- Closes the top and both sides of a rack-mounted mains unit, for dry rooms at up to 40 °C.
- Datum: x from the middle, y back from the front face, z up from the underside, in mm.
- The tray inside it is 441.4 wide and 368 deep, with its top at z 43. It has M3 threads in the sides at y/z 114/22 and 254/22, and in the top at x/y ±60/7, ±180/7, 0/361 and ±110/361.
- Rack brackets lie flat on the sides. Their M4 screws pass through to nuts in the tray at y 55, 80, 288 and 313, z 10 and 34.
- Room: 446 wide, z 44.45 at the top.
- It must be earthed by a lead from a stud at x/y -140/305 on the floor, and must lift off with that lead attached.
- About 16 W of heat leaves through the case. Nothing may fall inside.
- The top ties the front wall against a 200 N push on a plug.
- 5,000 a year.

A plain channel does this job: one sheet of 1 mm DC01 steel, punched and bent twice, then powder coated. It measures 444 mm over the sides and reaches z 44, which leaves 0.45 mm below the height limit. Inside, it clears the tray by 0.3 mm a side. The skirts stop 0.5 mm above the underside, so the unit stands on the tray's floor.

There are no vents. The closed case has about 0.4 m² of surface, enough to shed 16 W at roughly 7 K rise, and nothing can drop in from above.

Eleven M3 holes are countersunk to 5.5 mm so that the heads lie flush and add nothing to the width or height. The sixteen bracket holes are 5 mm, clear of the M4 screws, so the brackets pull on the tray's nuts and merely clamp the cover.

A 4 mm hole at x/y -140/335 takes a pressed-in earth stud, close to the one on the floor. Powder would insulate the lead's terminal, so the stud stands on bare metal: before coating, mask its thread and a 12 mm circle round it on the inside. Cut edges are broken by 0.2 mm for the hands that lift it.

The part in FreeCAD (millimetres):

```python
"""Cover."""

import FreeCAD as App
import Part
from FreeCAD import Vector

WIDTH, DEPTH, HEIGHT = 444, 368, 44
SHEET = 1
BEND_R = 0.8
EDGE_BREAK = 0.2  # cut edges that a hand meets are brushed at the bench before the powder
SKIRT_Z = 0.5  # lower edge of the cover
COVER_SCREWS = [(DEPTH / 2 + dy, HEIGHT / 2) for dy in (-70, 70)]  # y, z on each side
LIP_Y = 7  # flush screws tie the lips to the cover, against the push and pull of plugs
LIP_SCREWS = [(x, LIP_Y) for x in (-180, -60, 60, 180)] + [(x, DEPTH - LIP_Y) for x in (-110, 0, 110)]
FLAT_HEADS = {3: (5.5, 4.1, 0.9), 4: (7.5, 4.7, 1.7)}  # thread: countersink, its hole, height of the undercut head
BRACKET_SCREWS = [(y, z) for y in (55, 80) for z in (-12, 12)]  # y from either end of the case, z from mid-height
BRACKET_SEATS = [(y, HEIGHT / 2 + z) for d, z in BRACKET_SCREWS for y in (d, DEPTH - d)]
BRACKET_CLEAR = 5
STUD_X = -140
COVER_STUD_Y = 335
STUD_D = 4
TOL = 1e-4


def bent_block(width, top, radius):
    """Block from the skirt's lower edge to the top, with the top edges along its two sides rounded."""
    block = Part.makeBox(width, DEPTH, top - SKIRT_Z, Vector(-width / 2, 0, SKIRT_Z))
    edges = [
        e
        for e in block.Edges
        if abs(e.CenterOfMass.y - DEPTH / 2) < TOL and abs(e.CenterOfMass.z - top) < TOL
    ]
    return block.makeFillet(radius, edges)


def countersunk(point, direction, hole, sink):
    """Cutter for a hole through the sheet with a 90 degree countersink at the point."""
    drill = Part.makeCylinder(hole / 2, SHEET, point, direction)
    return drill.fuse(Part.makeCone(sink / 2, 0, sink / 2, point, direction))


sink, hole, _ = FLAT_HEADS[3]
down = Vector(0, 0, -1)

cover = bent_block(WIDTH, HEIGHT, BEND_R + SHEET).cut(
    bent_block(WIDTH - 2 * SHEET, HEIGHT - SHEET, BEND_R)
)
# edges of the two ends and of the skirt
cut_edges = [
    e
    for e in cover.Edges
    if abs(e.CenterOfMass.y) < TOL
    or abs(e.CenterOfMass.y - DEPTH) < TOL
    or abs(e.CenterOfMass.z - SKIRT_Z) < TOL
]
cover = cover.makeChamfer(EDGE_BREAK, cut_edges)

holes = [countersunk(Vector(x, y, HEIGHT), down, hole, sink) for x, y in LIP_SCREWS]
for side in (1, -1):
    inward = Vector(-side, 0, 0)
    for y, z in COVER_SCREWS:
        holes.append(countersunk(Vector(side * WIDTH / 2, y, z), inward, hole, sink))
    for y, z in BRACKET_SEATS:
        holes.append(
            countersunk(
                Vector(side * WIDTH / 2, y, z), inward, BRACKET_CLEAR, BRACKET_CLEAR + 2 * EDGE_BREAK
            )
        )

holes.append(Part.makeCylinder(STUD_D / 2, SHEET, Vector(STUD_X, COVER_STUD_Y, HEIGHT), down))

result = cover.cut(holes)
Part.show(result)
```
